A shell over the front of the right shin takes a powered knee's torque: 250 N at its upper rim, 250 N at the ankle.

Datum: a line down the leg from the knee axis. The shin with its liner is round:

| Below knee | Radius | Centre, forward of datum |
|---|---|---|
| 63 mm | 48 mm | 15 mm |
| 120 mm | 47 mm | 10 mm |
| 200 mm | 37 mm | 2 mm |
| 254 mm | 30 mm | −3 mm |

The drive's bracket, 42 mm wide along the leg, lies flat 58.5 mm from the shin's centre, 100 mm below the knee, 27° from the crest towards the outer side. Its two M5 screws, 20 mm apart along the leg, enter a metal anchor whose 10 mm bosses pass through the shell from a flange of 42 × 20 × 3 mm inside it.

Straps 25 mm wide pull at the inner edge 100 mm down (226 N) and at both edges 233 mm down. Keep between 50 and 270 mm below the knee. Worn against sweat; 200 a year. A mould is allowed.

The shell must be stiff, light and curved two ways, so I mould it in PA6-GF30 with a 4.5 mm wall. It runs from about 62 to 254 mm below the knee and is open behind. It clears the liner by about 1 to 2 mm at its side edges and 4 mm at the crest, except at a sunk facet lower down, whose floor lies on the liner.

A raised bead stiffens the upper rim, where 250 N bears. The bracket gets a flat seat of 48 × 25 mm with sides sloped to leave the mould. Two 10.2 mm holes are drilled there for the anchor's bosses, so the screws clamp metal on metal.

The ankle slots are 27 × 4 mm, with 5 mm bars. The calf slot carries most, and the shell's edge slants towards it. It gets round ends, 29 × 4 mm, and a 9 mm bar. I estimate 55 MPa there against 66 MPa where melt fronts meet, so this bar is tested first. Slides form all three slots.

The part in CadQuery (millimetres):

```python
"""Right shin shell, built as the left one and then mirrored.

X runs up the leg from the knee axis, so places below the knee are negative. Z points forward through the crest; heights are along it.
"""

import math
import cadquery as cq

DRAFT = 1
WEB_W = 25
SLOT, MOULDED_SLOT, SLOT_R, SLOT_BAR = (WEB_W + 2, 5), (WEB_W + 2, 4), 1, 5  # a strap's slot, and the bar between it and the edge
BRACKET_CORNER = 6
SHIN_X = -100
SHIN_SEAT = 54
SHIN_SEAT_R = 58.5
SHIN_SCREW_PITCH = 20
SEAT, SEAT_SLOPE = (48, 25), 32  # the shell's seat for its bracket; its sides slope enough to leave the mould
ANCHOR_HOLE_D = 10.2
SHELL_MIDDLE, SHELL_T, SHELL_GAP, SHELL_CREST = 81, 4.5, 0.8, 4  # the wall, and the room under it 82 degrees to each side of the crest, just past the edges, and at the crest
SHELL_ROWS = [(-40, 15, 48, -1), (-63, 15, 48, -1), (-68, 14.6, 48.1, 2), (-74, 14.2, 48.2, 2), (-79, 13.8, 48.3, 0), (-120, 10, 47, 0), (-200, 2, 37, 0), (-254, -3, 30, 0), (-276, -5, 27, 0)]
SHELL_EDGE = [(-62, 36), (-100, 30), (-160, 18), (-215, 11), (-254, 10)]  # (x, height) of both side edges
FACET = [(-121, 70), (-121, 12), (-135, -4), (-156, -7), (-222, 1), (-213, 24), (-213, 70)]  # the sunk facet, as (x, y)
BROW, BROW_H, PATCH_R = [(-67, -14), (-67, 32), (-86, 26), (-86, -6)], 1.6, 7  # the rim's bead is deeper in the middle
CALF_STRAP_X, ANKLE_STRAP_X = SHIN_X, -233
CALF_SLOT, CALF_SLOT_R, CALF_SLOT_BAR = (WEB_W + 4, MOULDED_SLOT[1]), 1.9, 9  # round ends and a wide bar, since the shell's edge slants toward this slot


def round_limb(centre, radius, degrees):
    """The point (y, z) at that angle round a limb."""
    return (centre[0] + radius * math.sin(math.radians(degrees)), centre[1] + radius * math.cos(math.radians(degrees)))


def on_limb(centre, radius, degrees, x=0):
    """The plane that touches a limb there: X along the limb, Z outward."""
    return cq.Plane((x, *round_limb(centre, radius, degrees)), (1, 0, 0), (0, *round_limb((0, 0), 1, degrees)))


def side_core(plane, size, inside, corner=SLOT_R):
    """What a mould's slide cuts from a wall: a window that opens outward from the plane."""
    window = cq.Sketch().rect(*size).vertices().fillet(corner)
    return cq.Workplane(plane).workplane(offset=-inside).placeSketch(window).extrude(60, taper=-DRAFT)


def shell_row(x):
    """The height of the shin's centre, and its radius, at x."""
    a, b = next((a, b) for a, b in zip(SHELL_ROWS, SHELL_ROWS[1:]) if b[0] <= x)
    return [u + (v - u) * (x - a[0]) / (b[0] - a[0]) for u, v in zip(a[1:3], b[1:3])]


def shin_loft(side, crest, bead=1):
    """A body over the shin: so far off it at the sides and at the crest."""
    wires = []
    for x, centre, radius, rim in SHELL_ROWS:
        y, z = round_limb((0, centre), radius + side + bead * rim, 82)
        section = (
            cq.Workplane("YZ", origin=(x, 0, 0))
            .moveTo(-y, z)
            .threePointArc((0, centre + radius + crest + bead * rim), (y, z))
            .lineTo(y + 4, -30)
            .lineTo(-y - 4, -30)
            .close()
        )
        wires.append(section.val())
    return cq.Workplane(obj=cq.Solid.makeLoft(wires, True))


def shell_patch(points, z0, z1, grow):
    """A prism over the shin from points (x, y), drafted to widen from z0 to z1."""
    outline = cq.Wire.makePolygon([cq.Vector(x, y, z0) for x, y in points[::-1]], close=True)
    outline = outline.fillet2D(PATCH_R, outline.Vertices())
    if grow:
        outline = outline.offset2D(grow)[0]
    return cq.Workplane("XY").add(outline).toPending().extrude(z1 - z0, taper=-2 * DRAFT)


def shell_body(inset):
    """The shin shell's outer body, or the same so far inside it. The facet's floor lies on the liner."""
    side, crest, wall = SHELL_GAP + SHELL_T - inset, SHELL_CREST + SHELL_T - inset, SHELL_T - inset
    brow = shell_patch(BROW, 78, 40, -inset).intersect(shin_loft(side + BROW_H, crest + BROW_H, 0))
    facet = shell_patch(FACET, 4, 74, inset).cut(shin_loft(wall, wall, 0))
    return shin_loft(side, crest).union(brow).cut(facet)


def shell_edge(x, side, back):
    """The plane in the middle of the shell's wall at x, so far back from its inner (1) or outer (-1) edge."""
    (x0, z0), (x1, z1) = next((a, b) for a, b in zip(SHELL_EDGE, SHELL_EDGE[1:]) if b[0] <= x)
    centre, radius = shell_row(x)
    middle, edge = radius + SHELL_GAP + SHELL_T / 2 + 0.3, z0 + (z1 - z0) * (x - x0) / (x1 - x0) + 1
    return on_limb((0, centre), middle, side * math.degrees(math.acos((edge - centre) / middle) - back / middle), x)


SHELL_STRAPS = [(CALF_STRAP_X, 1, CALF_SLOT_BAR), (ANKLE_STRAP_X, 1, SLOT_BAR), (ANKLE_STRAP_X, -1, SLOT_BAR)]
SHELL_SLOTS = [shell_edge(x, side, bar + SLOT[1] / 2) for x, side, bar in SHELL_STRAPS]
SHELL_SEAT = on_limb((0, shell_row(SHIN_X)[0]), SHIN_SEAT_R, SHIN_SEAT - SHELL_MIDDLE, SHIN_X)
ANCHOR_THREADS = [(side * SHIN_SCREW_PITCH / 2, 0) for side in (-1, 1)]


def shell_seat(inset):
    """A flat pad for the bracket's nose, or the hollow so far under it."""
    pad = cq.Sketch().rect(*(size - inset for size in SEAT)).vertices().fillet(BRACKET_CORNER + 2 - inset / 2)
    return cq.Workplane(SHELL_SEAT).workplane(offset=-inset).placeSketch(pad).extrude(-10, taper=-SEAT_SLOPE)


def moulded_slot(wall):
    """A strap's slot in the shell: it runs along Y, as its slide does."""
    size, corner = (CALF_SLOT, CALF_SLOT_R) if wall is SHELL_SLOTS[0] else (MOULDED_SLOT, SLOT_R)
    return side_core(cq.Plane(wall.origin, (1, 0, 0), (0, math.copysign(1, wall.origin.y), 0)), size, 6.5, corner)


def closed_shin_shell():
    (top, _), (bottom, _) = SHELL_EDGE[0], SHELL_EDGE[-1]
    points = [*SHELL_EDGE, (bottom - 2, 90), (top + 1.5, 90)]
    outline = cq.Wire.makePolygon([cq.Vector(x, 0, z) for x, z in points], close=True)
    corners = [v for v in outline.Vertices() if min(abs(v.X - top), abs(v.X - bottom)) < 1e-6]
    outline = outline.fillet2D(5, corners)
    return (
        shell_body(0)
        .union(shell_seat(0))
        .cut(shell_body(SHELL_T))
        .cut(shell_seat(SHELL_T))
        .intersect(cq.Workplane("XZ").add(outline).toPending().extrude(80, both=True))
    )


def make_left_shin_shell():
    part = closed_shin_shell()
    for plane in SHELL_SLOTS:
        part = part.cut(moulded_slot(plane))
    return (
        part.copyWorkplane(cq.Workplane(SHELL_SEAT))
        .pushPoints(ANCHOR_THREADS)
        .hole(ANCHOR_HOLE_D, 2 * SHELL_T)
    )


result = make_left_shin_shell().mirror("XZ")
```
